- Right wing of a 1,300 g twin-motor FPV plane. It gives lift and roll control and carries one motor.
- Datum: the spar axis at the root joint. Directions are outboard, aft and up.
- Spar: carbon tube, 8 mm outside, 420 mm long, running straight outboard from 0.2 mm.
- Root fitting: plate 1.5 mm thick, from 19 mm ahead to 116 mm aft, with skirts reaching 11.7 mm outboard.
- Motor mount: thrust axis 107.5 mm outboard and 3 mm down; front face 60 mm ahead.
- Also carried: speed controller 15 × 28 × 6 mm, servo 12 × 23 × 22.5 mm, tip-light board 16 × 20 mm, and their leads.
- Tip-light cover: wall 1.1 mm; it forms the tip's front corner, from 505 mm outboard and more than 13.5 mm ahead.
- Flap horn: foot 22 × 16 mm, glued under the roll flap with its middle 68 mm from the flap's inner end.
- At least 0.068 m² outside the joint; tip no more than 618 mm outboard.
- Roll flap moves 20° each way.
- Lift 28 N, centred 240 mm outboard; thrust 10 N.
- Hard landings on grass, sun, dew.
- 6,000 a year.

The wing has to be light, survive knocks and hold a motor and a servo, so I steam it from bead foam round its spar. One mould then gives skin, nacelle, pockets and hinge.

The chord falls from 167 mm to 93 mm, which gives 0.069 m² over 544 mm. The section is about 15% thick. At the spar's outer end that still leaves about 3.5 mm of foam above the tube and 4 mm below.

The nacelle blends into the wing with a 4 mm radius. Controller, servo, light board and leads lie in pockets that all open downward, so they draw with the lower mould half.

The aileron is 226 mm long and stays part of the wing. Two V grooves leave a 1 mm web as its hinge, and their sloping walls give room for the 20° swing. Four slots of 20 mm shorten the web that the servo has to bend.

CAD program (FreeCAD, mm):

```python
"""Wing right, mirrored from the left one.

The left wing is drawn in airframe coordinates: x outboard from the aircraft's middle, y aft from its nose, z up.
The brief's datum lies at (56.5, 263, 3) there.
The result has its origin on the spar axis, 1.5 mm outboard of that datum, with z up and y aft. Its -x runs outboard
along the flap's hinge, which leans 7.6 degrees forward of the spar.
"""

import math
import FreeCAD as App
import Part
from FreeCAD import Vector

FOAM_DRAFT = 2
DRAFT = 1
GLUE = 0.1  # bond line
GATE_RELIEF = 0.8  # the foam is sunk so far for the vestige of a moulding's gate
WING_FOIL = [(0.01, 0.18, 0.38), (0.04, 0.39, 0.66), (0.1, 0.62, 0.86), (0.2, 0.86, 0.98), (0.35, 1, 0.95),
             (0.5, 0.95, 0.77), (0.68, 0.7, 0.5), (0.85, 0.35, 0.235), (1, 0, 0)]
TRAILING_EDGE = 1.6
ROOT_X, LEADING_Y, ROOT_TRAILING_Y = 56.5, 229, 396
ROOT_RIB = (ROOT_X, LEADING_Y, ROOT_TRAILING_Y, 17.6, 7, 0, 2.6)
TIP_RIBS = [(560, 229, 322.3, 8.8, 5, 0, 0, TRAILING_EDGE), (568, 229.1, 321.2, 8.6, 4.9, 0, -0.1, 1.8), (575.5, 229.8, 320.7, 8.2, 4.7, 0, -0.1, 2.2),
            (582, 232.5, 321.3, 7.4, 4.4, 0.2, 0.6, 2.7), (587.7, 238, 323.3, 6.2, 4.1, 0.8, 2.4, 3.2), (592.4, 246, 326, 5, 3.7, 1.8, 4.8, 3.5),
            (596, 256, 328.3, 3.7, 3.1, 3.5, 7.2, 3.6), (598.8, 268, 330.2, 2.4, 2.2, 6.3, 9.2, 3.6), (601, 282, 332, 1, 1.2, 9.6, 10.6, 3.4)]
MOTOR_X = 164
NACELLE_ROWS = [(208, 21.1, 17.6, 1), (220, 21.8, 18.7, 0.95), (233, 21.8, 19.7, 0.7), (247, 20.3, 20.3, 0.3), (261, 18, 20.2, 0),
                (275, 15, 19.4, 0), (289, 11.5, 17.6, 0), (303, 8, 13.2, 0)]
NACELLE_BLEND = 4
NACELLE_KEEL = [(208, 17.6), (220, 18.6), (233, 19), (247, 18.3), (261, 16.3), (275, 13), (289, 8.2), (303, 3)]
WING_PASSAGE = (286, 322, -0.5, 10.5)  # y and z
FITTING_Y, FITTING_PLATE, SKIRT = (244, 379), 1.5, 11.7
SKIRT_Y = (255, 269.5, 351, 368.5)
SKIRT_WALL, SKIRT_R = 1.2, 0.8  # the radius lies inside, between skirt and plate
GATE_Z, GATE_WIDTH = 4, 4  # each fitting is gated on its front edge
SPAR_Y, SPAR_Z, SPAR = 263, 3, (8, 6.1, 420)  # outside, bore, length
SPAR_PROPS_X = (115, 230, 320, 430)  # slots left by the props that hold the spar in the mould
ESC, ESC_Y, ESC_Z = (15, 28, 6), 238, -11
LEAD_Y, LEAD_Z, LAMP_LEAD_Y = 294, -1.5, 252
WING_PLUG_BAY_X = 104
FIREWALL_Y = 200
MOUNT_ROWS = [(203, 21.1, 17.3, 1), (216, 21.8, 18.6, 1), (230, 22.4, 19.8, 0.9), (244, 22.9, 20.6, 0.8)]
MOUNT_WALL, MOUNT_SKIRT_Y, MOUNT_TONGUE = 1.3, 216, (17.5, 26)
MOUNT_SCREW_X = 17.3
MOUNT_BOSS_Y = 213.5
AILERON_AT, AILERON_SWEEP, AILERON_SPAN = (302.3, 332, 1), 7.6, 226
HINGE_WEB, HINGE_LAND, FLAP_GAP = 1, 1.2, 1.6
GROOVE_STEEP, GROOVE_FLAT = 25, 52  # the two walls of a hinge groove, from upright
AILERON_SLOTS = (4, 48.5, 20)
HORN_X = 68
HORN_T = 2
HORN_FOOT, HORN_FOOT_Z, HORN_TAB = (22, 4, 20), (-2, -0.6), (8, 14, 1.2)  # width, from y, to y; its faces; from y, to y, top
SERVO = (12, 23, 22.5)  # 9 g servo: lug holes 28 apart
SERVO_AXIS, SERVO_LUGS, SERVO_LUG_Z = 6, 28, (-6.5, -4)
ARM_Z = 6.7
WING_SERVO_Y = -43  # ahead of the hinge
Z_STEP = 5.2
KEEPER_PLAY = 0.6
KEEPER_HOLE = 2.5
LAMP_X, LAMP_Y, LAMP_WALL = (561.5, 563), 249.5, 1.1
LAMP_BOARD, LAMP_BOARD_AT = (16, 20, 0.8), (573, 246.5, -0.4)

XY = App.Placement()
YZ = App.Rotation(Vector(1, 1, 1), 120)  # x along y, y along z


def loft(sections, ruled=False):
    return Part.makeLoft(sections, True, ruled, False, 8)


def rib(x, lead, trail, height, depth, rise=0, end_rise=0, edge=TRAILING_EDGE):
    """An aerofoil."""
    def point(share, off):
        return Vector(x, lead + (trail - lead) * share, rise + (end_rise - rise) * share + off)

    upper = [point(c, height * u + edge / 2 * c) for c, u, _ in WING_FOIL]
    lower = [point(c, -depth * d - edge / 2 * c) for c, _, d in WING_FOIL]
    steps = [c ** 0.5 for c, _, _ in WING_FOIL]
    skin = Part.BSplineCurve()
    skin.interpolate(Points=upper[::-1] + [point(0, 0)] + lower,
                     Parameters=[1.0 - s for s in steps[::-1]] + [1.0] + [1.0 + s for s in steps])
    return Part.Wire([skin.toShape(), Part.LineSegment(lower[-1], upper[-1]).toShape()])


def pod_section(y, half, high, drawn, low=None, x=MOTOR_X):
    """The nacelle's outline: round, with its sides drawn out to the screw bosses."""
    points = []
    for angle in (-90, -68, -46, -28, -13, 0, 13, 28, 46, 68, 90, 112, 134, 152, 167, 180, 193, 208, 226, 248):
        a = math.radians(angle)
        lobe = math.exp(-(math.sin(a) / 0.36) ** 2)
        points.append(Vector(x + (half - drawn * (half - high) * (1 - lobe)) * math.cos(a), y,
                             (low if low and a % math.tau > math.pi else high) * math.sin(a)))
    curve = Part.BSplineCurve()
    curve.interpolate(Points=points, PeriodicFlag=True, Parameters=[float(i) for i in range(len(points) + 1)])
    return Part.Wire([curve.toShape()])


def wing_blade():
    return loft([rib(*ROOT_RIB), rib(*TIP_RIBS[0])], True).fuse(loft([rib(*r) for r in TIP_RIBS]))


def nacelle():
    return loft([pod_section(*r, low) for r, (_, low) in zip(NACELLE_ROWS, NACELLE_KEEL)])


def wing_skin():
    """The blade with its nacelle blended in."""
    skin = wing_blade().fuse(nacelle()).Solids[0]
    seam = max((e for e in skin.Edges if abs(e.CenterOfMass.x - MOTOR_X) < 20), key=lambda e: e.Length)
    return skin.makeFillet(NACELLE_BLEND, [seam])


def rect(a0, a1, b0, b1):
    return [(a0, b0), (a1, b0), (a1, b1), (a0, b1)]


def outline(points, z, r=0, grow=0):
    """A polygon with its sides moved out by grow; r rounds its corners before that."""
    up = Vector(0, 0, 1)
    points = [Vector(x, y, z) for x, y in points]
    if sum(a.cross(b).z for a, b in zip(points, points[1:] + points[:1])) < 0:
        points.reverse()
    corners, arcs = [], []
    for before, at, after in zip(points[-1:] + points[:-1], points, points[1:] + points[:1]):
        u, v = (at - before).normalize(), (after - at).normalize()
        n, m = u.cross(up), v.cross(up)
        corner = at + (n + m) * (grow / (1 + n.dot(m)))
        corners.append(corner)
        if r:
            turn = u.cross(v).z
            bend = 1 if turn > 0 else -1
            radius = r + bend * grow
            back = radius * abs(turn) / (1 + u.dot(v))
            start, end = corner - u * back, corner + v * back
            centre = start - n * (bend * radius)
            arcs.append((start, centre + (corner - centre).normalize() * radius, end))
    if not r:
        return Part.makePolygon(corners + corners[:1])
    edges = []
    for last, arc in zip(arcs[-1:] + arcs[:-1], arcs):
        edges += [Part.LineSegment(last[2], arc[0]).toShape(), Part.Arc(*arc).toShape()]
    return Part.Wire(edges)


def prism(place, points, amount, r=0, taper=0, both=False):
    if taper:
        grow = -abs(amount) * math.tan(math.radians(taper))
        block = loft([outline(points, 0, r), outline(points, amount, r, grow)], True)
    else:
        face = Part.Face(outline(points, -amount if both else 0, r))
        block = face.extrude(Vector(0, 0, 2 * amount if both else amount))
    return block.transformed(place.toMatrix())


def under_cut(points, roof, r=1, place=XY):
    """A drafted pocket from below, up to its roof."""
    return prism(place * App.Placement(Vector(0, 0, roof), App.Rotation()), points, -(24 + roof), r, -FOAM_DRAFT)


def lens(solid, wall):
    """An aerofoil body less a skin above and below."""
    return solid.translated(Vector(0, 0, -wall)).common(solid.translated(Vector(0, 0, wall))).Solids[0]


AILERON = App.Placement(Vector(*AILERON_AT), App.Rotation(Vector(0, 0, 1), -AILERON_SWEEP))
WING_FRAME = App.Placement(Vector(ROOT_X + FITTING_PLATE, SPAR_Y, SPAR_Z), AILERON.Rotation)
KEEPER_OUT = HORN_T / 2 + KEEPER_PLAY + KEEPER_HOLE  # from a horn's middle to its pushrod
WING_ARM_X = HORN_X - KEEPER_OUT - Z_STEP / 2


def skirt_plan(play=0):
    """A root fitting seen from above."""
    neck, edge = ROOT_X + FITTING_PLATE + play, ROOT_X + SKIRT + play
    (y0, y1), (a, b, c, d) = FITTING_Y, SKIRT_Y
    return prism(XY, [(ROOT_X - 3, y0 - play), (neck, y0 - play), (neck, a - play), (edge, b - play), (edge, c + play),
                      (neck, d + play), (neck, y1 + play), (ROOT_X - 3, y1 + play)], 32, both=True)


def gate_relief():
    """Room in the foam for the vestige of a fitting's gate; its ramps strip off the mould."""
    front, half, ramp = FITTING_Y[0] - GATE_RELIEF, GATE_WIDTH / 2 + 0.5, GATE_RELIEF + 0.5
    side = [(front + ramp, GATE_Z - half - ramp), (front + ramp, GATE_Z + half + ramp), (front, GATE_Z + half), (front, GATE_Z - half)]
    return prism(App.Placement(Vector(ROOT_X - 1, 0, 0), YZ), side, 1 + FITTING_PLATE + GLUE / 2, 0, DRAFT)


def plug_room(wall):
    """The room between a fitting's skirts, rounded where they meet its plate."""
    body = loft([rib(*ROOT_RIB), rib(ROOT_X + SKIRT + 2, LEADING_Y, ROOT_TRAILING_Y, 17.8, 7.25, 0, 2.6, TRAILING_EDGE + 0.3)], True)
    back = ROOT_X + FITTING_PLATE + GLUE / 2
    y0, y1 = FITTING_Y
    room = lens(body, wall).common(Part.makeBox(2 * SKIRT, y1 - y0 + 4, 60, Vector(back, y0 - 2, -30))).Solids[0]
    return room.makeFillet(SKIRT_R, [e for e in room.Edges if abs(e.CenterOfMass.x - back) < 0.01 and e.Length > 20])


def hinge_grooves(x0, x1):
    """The grooves above and below a hinge web along X; the upper one's rear wall and the lower one's front wall are the flat ones."""
    steep, flat = (10 * math.tan(math.radians(a)) for a in (GROOVE_STEEP, GROOVE_FLAT))
    land, web = HINGE_LAND / 2, HINGE_WEB / 2
    groove = [(-land, web), (land + 0.4, web), (land + 0.4 + flat, web + 10), (-land - steep, web + 10)]
    return [prism(App.Placement(Vector(x0, 0, 0), YZ), [(way * y, way * z) for y, z in groove], x1 - x0) for way in (1, -1)]


def hinge_slots(span, number, pitch, length):
    middles = [span / 2 + (k - (number - 1) / 2) * pitch for k in range(number)]
    return [prism(XY, rect(at - length / 2, at + length / 2, -0.55, 0.55), 2, both=True) for at in middles]


def mount_body(wall=0, x=0):
    return loft([pod_section(y, half - wall, high - wall, drawn, x=x) for y, half, high, drawn in MOUNT_ROWS])


def mount_trim(play=0):
    """What the motor mount covers of a nacelle: its whole nose, and a tongue on top."""
    nose = Part.makeBox(50, MOUNT_SKIRT_Y + play - FIREWALL_Y + 5, 50, Vector(-25, FIREWALL_Y - 5, -25))
    middle = Vector(0, MOUNT_SKIRT_Y - 1, 2)
    # the ellipse starts at its front, inside the nose
    tongue = Part.Ellipse(middle - Vector(0, MOUNT_TONGUE[1] + 1 + play, 0), middle + Vector(MOUNT_TONGUE[0] + play, 0, 0), middle)
    return nose.fuse(Part.Face(Part.Wire([tongue.toShape()])).extrude(Vector(0, 0, 30)))


def lamp_corner(play=0):
    return prism(XY, [(LAMP_X[0] - play, LEADING_Y - 5), (610, LEADING_Y - 5), (610, LAMP_Y + play), (LAMP_X[1] - play, LAMP_Y + play)], 20, both=True)


def lamp_room(wall):
    body = loft([rib(*r) for r in TIP_RIBS[:7]])
    return lens(body.translated(Vector(-wall, wall + 0.2, 0)), wall)


def wing_pockets():
    """Pockets and wire grooves under the left wing."""
    x, root = MOTOR_X, ROOT_X - 1
    (width, length, _), (lamp_x, lamp_y, lamp_z) = ESC, LAMP_BOARD_AT
    face, front = WING_ARM_X - ARM_Z, WING_SERVO_Y - SERVO_AXIS
    lug = (SERVO_LUGS + 4 - SERVO[1]) / 2
    servo = [(face - SERVO[2] - GLUE, front - GLUE), (face + SERVO_LUG_Z[0] - GLUE, front - GLUE), (face + SERVO_LUG_Z[0] - GLUE, front - lug - GLUE),
             (face + SERVO_LUG_Z[1] + GLUE, front - lug - GLUE), (face + SERVO_LUG_Z[1] + GLUE, front - GLUE), (face + 12, front - GLUE)]
    middle, (foot, toe, heel) = front + SERVO[1] / 2, HORN_FOOT
    return [
        under_cut(rect(x - width / 2 - GLUE, x + width / 2 + GLUE, ESC_Y - length / 2 - 0.5, ESC_Y + length / 2 + 0.5), ESC_Z),
        under_cut(rect(x - 6, x + 6, 204, ESC_Y - length / 2 + 3), -4),
        under_cut([(x - 6, ESC_Y), (x + 6, ESC_Y), (x + 6, LEAD_Y + 6.5), (root + 20, LEAD_Y + 6.5), (root + 20, LEAD_Y - 6), (x - 16, LEAD_Y - 6), (x - 6, LEAD_Y - 16)], LEAD_Z + 0.6),
        under_cut(rect(x, AILERON.multVec(Vector(face - SERVO[2] + 3, 0, 0)).x, LEAD_Y + 3, LEAD_Y + 6), LEAD_Z + 1.6),
        under_cut(rect(x, lamp_x, LAMP_LEAD_Y - 1.5, LAMP_LEAD_Y + 1.5), LEAD_Z),
        under_cut(rect(root, WING_PLUG_BAY_X, *WING_PASSAGE[:2]), WING_PASSAGE[3] - 1),
        under_cut(rect(lamp_x - LAMP_BOARD[0] / 2 - 0.2, lamp_x + LAMP_BOARD[0] / 2 + 0.2, LEADING_Y, lamp_y + LAMP_BOARD[1] / 2 + 0.3), lamp_z + LAMP_BOARD[2], 0),
        under_cut(servo + [(a, 2 * middle - b) for a, b in servo[::-1]], SERVO[0] / 2, 0, AILERON),
        under_cut(rect(HORN_X - foot / 2 - GLUE, HORN_X + foot / 2 + GLUE, toe - GLUE, heel + GLUE), HORN_FOOT_Z[1], 0, AILERON),
        under_cut(rect(HORN_X - (HORN_T + GLUE) / 2, HORN_X + (HORN_T + GLUE) / 2, HORN_TAB[0] - GLUE, HORN_TAB[1] + GLUE), HORN_TAB[2] + GLUE, 0, AILERON),
        *(under_cut(rect(at - 1.2, at + 1.2, SPAR_Y - 2.5, SPAR_Y + 2.5), SPAR_Z - SPAR[0] / 2 + 1.2, 0) for at in SPAR_PROPS_X),
    ]


def aileron_cuts():
    gaps = [prism(XY, rect(x, x + FLAP_GAP, -HINGE_LAND / 2, 45), 12, both=True) for x in (-FLAP_GAP, AILERON_SPAN)]
    cuts = hinge_grooves(-FLAP_GAP, AILERON_SPAN + FLAP_GAP) + gaps + hinge_slots(AILERON_SPAN, *AILERON_SLOTS)
    return [cut.transformed(AILERON.toMatrix()) for cut in cuts]


def wing_form():
    """The left wing in airframe coordinates, before its spar takes its room."""
    motor = Vector(MOTOR_X, 0, 0)
    wing = wing_skin()
    wing = wing.cut(skirt_plan(GLUE / 2).cut(plug_room(SKIRT_WALL + GLUE / 2)))
    wing = wing.cut(gate_relief())
    wing = wing.cut(mount_trim(GLUE / 2).cut(mount_body(MOUNT_WALL + GLUE / 2)).translated(motor))
    for side in (-1, 1):  # room for the mount's bosses
        boss = prism(XY, rect(side * (MOUNT_SCREW_X - 3.2), side * 24, FIREWALL_Y, MOUNT_BOSS_Y + 0.5), 20, both=True)
        wing = wing.cut(boss.translated(motor))
    lap = lamp_room(LAMP_WALL + GLUE / 2).common(Part.makeBox(100, 100, 60, Vector(530, LAMP_Y - 3, -30)))
    wing = wing.cut(lamp_corner(GLUE / 2).cut(lap))
    for cut in wing_pockets() + aileron_cuts():
        wing = wing.cut(cut)
    return wing


def make_wing_left():
    """The left wing in airframe coordinates."""
    spar = Part.makeCylinder(SPAR[0] / 2, SPAR[2], Vector(ROOT_X + 0.2, SPAR_Y, SPAR_Z), Vector(1, 0, 0))
    return wing_form().cut(spar).removeSplitter()


piece = make_wing_left()

# mirrored across the wing frame's own YZ plane, then brought to the origin
other = piece.mirror(WING_FRAME.Base, WING_FRAME.Rotation.multVec(Vector(1, 0, 0)))

result = other.transformed(WING_FRAME.inverse().toMatrix())
Part.show(result)
```
